- Carries a removable pump head in front of the case, and closes the head's open back.
- Datum: drive axis and the head's flat back. Sizes are (across, up) in mm, seen from the front.
- Head: 164 wide, reaching 75 below the axis, with 46 mm lower corners. A cam moves in an opening in its back, from 42 left to 26 right and from 58.6 to 107.7 up.
- Three M6 screws come through the head at (±69, −33) and (0, −68), and end 8.4 mm behind its back.
- The case wall lies 30 mm behind the head. Four standoffs, 15 mm across with M6 threads, bridge what is left, at (±55, ±55).
- A 54.96 mm nose passes through the middle and centres the head by itself.
- Loads: a 5 kg head, and 80 N by hand up to 185 mm above the axis.
- Wiped with water and 70% ethanol.
- 200 a year.

Two sets of M6 screws meet in this plate: one holds it to the standoffs, the other holds the head to it. It is 6 mm stainless 304, laser-cut, then drilled, tapped and countersunk.

- **Thickness:** 6 mm gives the head's screws a full diameter of thread. The countersinks for the standoff screws are 3.4 mm deep and leave 2.6 mm under the heads. These end flush, so the head lies flat.
- **Outline:** width and lower corners follow the head. The top is at 108 mm and just covers the cam's opening.
- **Middle hole:** 55.5 mm, 0.27 mm clear of the nose all round. A closer hole would fight the nose over the head's position.
- **Hand force:** 80 N × 185 mm = 14.8 N·m. The standoffs lie 78 mm from the axis, so each takes 14,800 / (4 × 78) = 47 N from it.

Bare stainless suits the wet edges, and its threads stand repeated removal of the head if the screws are greased against galling.

CAD program (build123d, mm):

```python
"""Head plate."""

from build123d import *

HEAD_HALF, HEAD_BOTTOM, HEAD_CORNER = 82, -75, 46
HEAD_SCREWS = [(-69, -33), (69, -33), (0, -68)]
PLATE_T = 6
POSTS = [(x, y) for x in (-55, 55) for y in (-55, 55)]
REGISTER_D = 55
GUARD_HOLE = REGISTER_D + 0.5
CUT = Mode.SUBTRACT


def rounded(*corners):
    """A polygon through (x, y) or (x, y, corner radius)."""
    with BuildSketch(mode=Mode.PRIVATE) as shape:
        with BuildLine():
            Polyline(*[c[:2] for c in corners], close=True)
        make_face()
        for x, y, radius in (c for c in corners if len(c) == 3):
            fillet(shape.vertices().sort_by_distance((x, y))[0], radius)
    return shape.sketch


def symmetric(*half):
    """The same, from its right half."""
    return rounded(*half, *[(-c[0], *c[1:]) for c in reversed(half) if c[0]])


def bore(d, start, end, places=((0, 0),), plane=Plane.XY):
    """Flat-bottomed or through holes along the plane's z, in the piece being built."""
    with Locations(*[plane.location * Pos(x, y, (start + end) / 2) for x, y in places]):
        Cylinder(d / 2, abs(end - start), mode=CUT)


with BuildPart() as plate:
    with BuildSketch():
        add(symmetric((HEAD_HALF, HEAD_BOTTOM, HEAD_CORNER), (HEAD_HALF, 108, 60)))
        Circle(GUARD_HOLE / 2, mode=CUT)
    extrude(amount=-PLATE_T)
    bore(6, -PLATE_T, 0, HEAD_SCREWS)
    with Locations(*POSTS):
        CounterSinkHole(3.3, 6.7, counter_sink_angle=90)

result = plate.part
```
